The stainless cargo floor of a delivery robot has turned-up side edges, but its rear edge is open and weak. This part closes and stiffens it. Datum: the floor's top face, at the middle of its rear edge.
- The floor is 3 mm thick. A hatch opening leaves a rear strip 24 mm deep.
- The side edges stand 368.3 mm apart inside, with 3.2 mm inside bend radii. The side walls begin on top of them, 17 mm up.
- A back sheet is bedded against the rear, flush with the floor's edge.
- The hatch cover ends 6 mm ahead of that edge.
- The strip bears a quarter of the 200 kg payload, 490 N, spread over its length.
- Spills must stay in. 120 a year.

By itself the strip can't carry its share. Over 368 mm, 490 N bends it with 22.5 N m, and a section of 24 × 3 mm would see some 600 MPa, far above the yield of stainless steel. An upright on its rear edge turns it into an angle, and the stress falls to about 75 MPa.

So the part is a flat strip, laser-cut from the same 3.04 mm 304 stainless as the floor and welded to it. Equal thickness makes that weld simple.

It is 17 mm high, level with the side edges, so the tub's rim runs on round the back. Its lower corners have 3.2 mm radii to fit into the floor's bends, where a square corner would foul. The side edges leave 368.34 mm, but folded edges can stand some tenths of a millimetre closer, and a strip of that full length would then jam. So it is 367.7 mm long; the weld closes the 0.3 mm at each end, so that spills stay in. The rear face is flush for the back sheet, and 3 mm remain in front to the hatch cover.

The model, in FreeCAD:

```python
"""Floor upstand. The datum, the middle of the floor's top rear edge, lies at (0, 344, 291.04); +y is rearward, +z up."""

import FreeCAD as App
import Part
from FreeCAD import Vector

PLATE = 3.04
BEND_R = 3.2
SHEET = 1.21
BAY_HALF = 186
BAY_REAR = 344
FLOOR_Z = 288
LINER_LIP = 20
FOLD_PLAY = 0.3  # at each end, as the side edges may stand close; the weld closes it
LINER_X = BAY_HALF + SHEET
FLOOR_TOP = FLOOR_Z + PLATE

half = LINER_X - PLATE - FOLD_PLAY
upstand = Part.makeBox(2 * half, PLATE, LINER_LIP - PLATE, Vector(-half, BAY_REAR - PLATE, FLOOR_TOP))
lower_corners = [
    e for e in upstand.Edges
    if abs(e.CenterOfMass.z - FLOOR_TOP) < 0.01 and abs(e.CenterOfMass.x) > half - 0.01
]
upstand = upstand.makeFillet(BEND_R, lower_corners)

result = upstand
Part.show(result)
```
